- What it does: covers the palm side of a powered hand and carries a bonded rubber grip pad, 1.2 mm thick, with Ø5.6 holes round the two front screws.
- Datum, mm: wrist plate's rear centre; X to fingers, Y to little finger, Z out of the back.
- The back's cover meets it at Z0, with edges at Y−26/26 (X7), −38/37 (X20), −43.5/44 (X52) and −45/46 (X68).
- The cast frame inside has its floor's underside at Z−11. Its wrist flange, X7 to 14, reaches down to radius 22 about the X axis. Its front wall, flush with the skin, starts 22.5 behind the knuckle pins, at about X73, 73, 71 and 66 from index to little finger.
- The Ø50 wrist plate ends at X7.
- Four finger drives lie in the frame, Ø14.6 at the front and Ø13 behind. The little finger's comes nearest the skin: its axis runs at Z−4.4 from (66,32) back to (12,25.5).
- Three M2.5 × 25 screws come up from the palm, through the frame and into the back's cover, at (18,17), (65,−21.5) and (63,20.9). Heads Ø4.5 × 2.5.
- A thumb bracket swings about an axis at Y−18, Z−17, between X14 and X29; its root reaches out to radius 13, its arm to 31. The frame's front lug for it ends at X35. The rear lug, X7 to 14, reaches out to Y−23.6 and up to Z−6.7. A soft boot is bonded round the opening.
- Power grips press with 140 N; expect knocks and sweat.
- 1,000 a year.

A tough, curved skin at this volume points to an injection moulding. PC-ABS takes knocks and bonds well to the pad and boot. The wall is 1.6 mm thick, and the sides lean in from the seam at Z0 so that the shell draws straight off its core.

The screws should clamp plastic against metal and not bend the skin. At each one the shell comes in to bear on the frame at Z−11. The head sits at Z−12.2 in a drafted recess, so 1.2 mm is clamped; that is thin, and the tightening torque must be limited. The two front heads stand up to 0.4 mm out of the skin, in the pad's holes and below its face.

The corner on the thumb side is open behind X36, which clears the front lug by nearly 1 mm. The opening has a 5 mm inside corner and tapered edges, so it needs no slide. A notch in the rear edge passes the thumb's rear lug as the shell goes on.

A 0.35 mm gap at the front wall takes up the difference between moulding and casting. The tightest place is the rear edge, only 0.05 mm from the wrist plate at the seam; a shell that is too long there would hold the plate off the frame. Its Ø2.9 screw holes let it sit up to 0.2 mm further forward, which the front gap allows. Under the little finger's drive about 0.2 mm is left at the shell's front edge. Measure both places on the first mouldings.

The model, in CadQuery:

```python
"""Palm shell."""

import math
import cadquery as cq

# name, knuckle, fan
FINGERS = [
    ("index", (95.5, -34.5, 4.5), -3),
    ("middle", (95.5, -12, 9.5), 0),
    ("ring", (93.5, 12, 9), 3),
    ("little", (88, 36, 3.5), 7),
]
DRAFT = 0.7
HOUSING_SHOULDER = -22.5
# x, y0, y1, z0, z1, n
PALM_ROWS = [(7, -26, 26, -26, 26, 2), (12, -32, 34.5, -26, 27, 2.8), (20, -38, 37, -24.5, 27, 3), (35, -40.7, 40, -19, 25.5, 3.2),
             (52, -43.5, 44, -16, 23.5, 3.6), (68, -45.3, 46.3, -14.5, 21.5, 4.2), (88, -45, 46, -14.5, 20, 4.2)]
SEAM = 0.35  # between a moulding and a casting
SHELL_WALL = 1.6
FACET_W = 15
THUMB_WINDOW = (36, -6.8, -12)  # the palm shell is open behind this X, beyond this Y and below this Z
FLOOR_BOTTOM = -11
RIB_Y = (-21.5, 20.9)
SHELL_SCREWS = [(18, 17), (65, RIB_Y[0]), (63, RIB_Y[1])]
SHELL_SCREW_SEAT = -12.2
BOSS_D = 6.4
PLATE_T = 7
SWING_AXIS = (-18, -17)
SWING_LATERAL = 116
STOP_R = 7.5
STOP_ANGLE = -7
STOP_BOSS_R = 3.2


def section(x, y0, y1, z0, n, mid, slope):
    """The lower outline across X at x: y0 to y1 wide at height mid, down to z0. n: 2 an ellipse, 3 full, 6 nearly square. It leans in from mid by slope, the draft."""
    y, half, high = (y0 + y1) / 2, (y1 - y0) / 2, z0 - mid
    lean = min(slope * abs(high), 0.6 * half)
    power = 2 / n
    turns = [k * math.pi / 400 for k in range(401)]
    rise = [abs(math.sin(t)) ** power if 0 < k < 400 else 0 for k, t in enumerate(turns)]
    fine = [cq.Vector(x, y + (half - lean * r) * math.copysign(abs(math.cos(t)) ** power, math.cos(t)), mid + high * r) for t, r in zip(turns, rise)]
    run = [0]
    for a, b in zip(fine, fine[1:]):
        run.append(run[-1] + (b - a).Length)
    points, i = [fine[0]], 0
    for k in range(1, 12):
        s = run[-1] * k / 12
        while run[i + 1] <= s:
            i += 1
        points.append(fine[i] + (fine[i + 1] - fine[i]) * ((s - run[i]) / (run[i + 1] - run[i])))
    points.append(fine[-1])
    ways = [cq.Vector(0, -lean, way * high).normalized() * (run[-1] / 12) for way in (1, -1)]
    curve = cq.Edge.makeSpline(points, tangents=ways, parameters=list(range(13)), scale=False)
    return cq.Wire.assembleEdges([curve, cq.Edge.makeLine(cq.Vector(x, y0, mid), cq.Vector(x, y1, mid))])


def even(rows):
    """Rows at even steps, on curves that pass through the given ones and never overshoot them: a loft through uneven sections bulges."""
    steps = [math.hypot(b[0] - a[0], max(abs(v - u) for u, v in zip(a[1:5], b[1:5]))) for a, b in zip(rows, rows[1:])]
    rates = [[(v - u) / h for u, v in zip(a, b)] for a, b, h in zip(rows, rows[1:], steps)]
    slopes = [rates[0], *([2 * p * q / (p + q) if p * q > 0 else 0 for p, q in zip(a, b)] for a, b in zip(rates, rates[1:])), rates[-1]]
    out, count = [], 26
    for i in range(count):
        s, k = i * sum(steps) / (count - 1), 0
        while k < len(steps) - 1 and s > steps[k]:
            s, k = s - steps[k], k + 1
        t, h = s / steps[k], steps[k]
        out.append([(1 + 2 * t) * (1 - t) ** 2 * a + t * (1 - t) ** 2 * h * p + t * t * (3 - 2 * t) * b + t * t * (t - 1) * h * q for a, b, p, q in zip(rows[k], rows[k + 1], slopes[k], slopes[k + 1])])
    return out


def palm(wall=0.0, past=0.2, draft=1.5):
    """The lower half of the palm, a smooth solid along X through PALM_ROWS.
    With wall: the room inside, which runs past both open ends and reaches 1 above the half's top."""
    rows = PALM_ROWS
    if wall:
        slope = lambda k, i: (rows[min(k + 1, len(rows) - 1)][i] - rows[max(k - 1, 0)][i]) / (rows[min(k + 1, len(rows) - 1)][0] - rows[max(k - 1, 0)][0])
        inner = [(r[0], *(r[i] + wall * math.hypot(1, slope(k, i)) * (1 if i % 2 else -1) for i in range(1, 5)), r[5]) for k, r in enumerate(rows)]
        first, last = inner[0], inner[-1]
        rows = [(first[0] - past, *first[1:]), *inner[1:-1], (last[0] + past, *last[1:])]
    rows = even(rows)
    mid = 1 if wall else 0
    near = [(rows[max(k - 1, 0)], rows[min(k + 1, len(rows) - 1)]) for k in range(len(rows))]
    steep = [min(math.hypot(1, max(abs(b[1] - a[1]), abs(b[2] - a[2])) / (b[0] - a[0])), 4) for a, b in near]
    wires = [section(x, y0, y1, z0, n, mid, math.tan(math.radians(draft)) * s) for (x, y0, y1, z0, _, n), s in zip(rows, steep)]
    return cq.Workplane(obj=cq.Solid.makeLoft(wires))


def polar(r, angle):
    return r * math.cos(math.radians(angle)), r * math.sin(math.radians(angle))


def facets(x):
    """The line across the hand that stands x ahead of each knuckle, square to each finger."""
    line = []
    for name, knuckle, fan in FINGERS:
        first, last = -FACET_W / 2 - 9 * (name == "index"), FACET_W / 2 + 9 * (name == "little")
        fanned = cq.Location(knuckle, (0, 0, 1), fan)
        line += [(fanned * cq.Location((x, y, 0))).toTuple()[0][:2] for y in (first, last)]
    return line


def slab(back):
    """The room ahead of such a line."""
    return cq.Workplane("XY").polyline([*facets(back)[::-1], (120, -52), (120, 52)]).close().extrude(40, both=True)


# where the thumb's stop stands, in Y and Z
THUMB_STOP = tuple(a + b for a, b in zip(SWING_AXIS, polar(STOP_R, SWING_LATERAL + STOP_ANGLE)))


def boss(at, d, depth):
    """A drafted round that hangs from its narrow end at at."""
    return cq.Workplane(obj=cq.Solid.makeCone(d / 2, d / 2 + polar(depth, DRAFT)[1], depth, cq.Vector(*at), cq.Vector(0, 0, -1)))


def across_hand(x, lean):
    """A drafted cut across the hand; it faces the fingers."""
    return cq.Plane(origin=(x, 0, 0), xDir=(0, 1, 0), normal=(1, 0, math.tan(math.radians(lean))))


def thumb_window():
    x, y, z = THUMB_WINDOW
    window = (
        cq.Workplane("XY", origin=(x - 45 / 2, y - 45 / 2, z))
        .placeSketch(cq.Sketch().rect(45, 45).vertices().fillet(5))
        .extrude(-20, taper=-2)
    )
    # a notch for the thumb's rear lug
    notch = (
        cq.Workplane("XY", origin=(PLATE_T + 3.5 - 10 / 2, y - 5 - 25 / 2, THUMB_STOP[1] + STOP_BOSS_R + SEAM))
        .rect(10, 25)
        .extrude(-10, taper=-2)
    )
    # the rim passes the lug as the shell goes on
    rim = (
        cq.Workplane("XY", origin=(PLATE_T + 2 - 5 / 2, THUMB_STOP[0] - STOP_BOSS_R - 0.2 + 5 / 2, 1))
        .rect(5, 5)
        .extrude(-9, taper=-DRAFT)
    )
    return window.union(notch).union(rim)


outside = (
    palm()
    .cut(slab(HOUSING_SHOULDER - SEAM))
    .cut(cq.Workplane(across_hand(PLATE_T + 0.05, DRAFT)).rect(200, 200).extrude(-20))
    .cut(thumb_window())
)
room = palm(SHELL_WALL)
for x, y in SHELL_SCREWS:
    hole = cq.Workplane("XY", origin=(x, y, SHELL_SCREW_SEAT - 1)).circle(1.45).extrude(FLOOR_BOTTOM - SHELL_SCREW_SEAT + 1)
    outside = outside.cut(boss((x, y, SHELL_SCREW_SEAT), 4.9, 20)).cut(hole)
    room = room.cut(boss((x, y, FLOOR_BOTTOM), BOSS_D + 1, 20))

result = outside.cut(room)
```
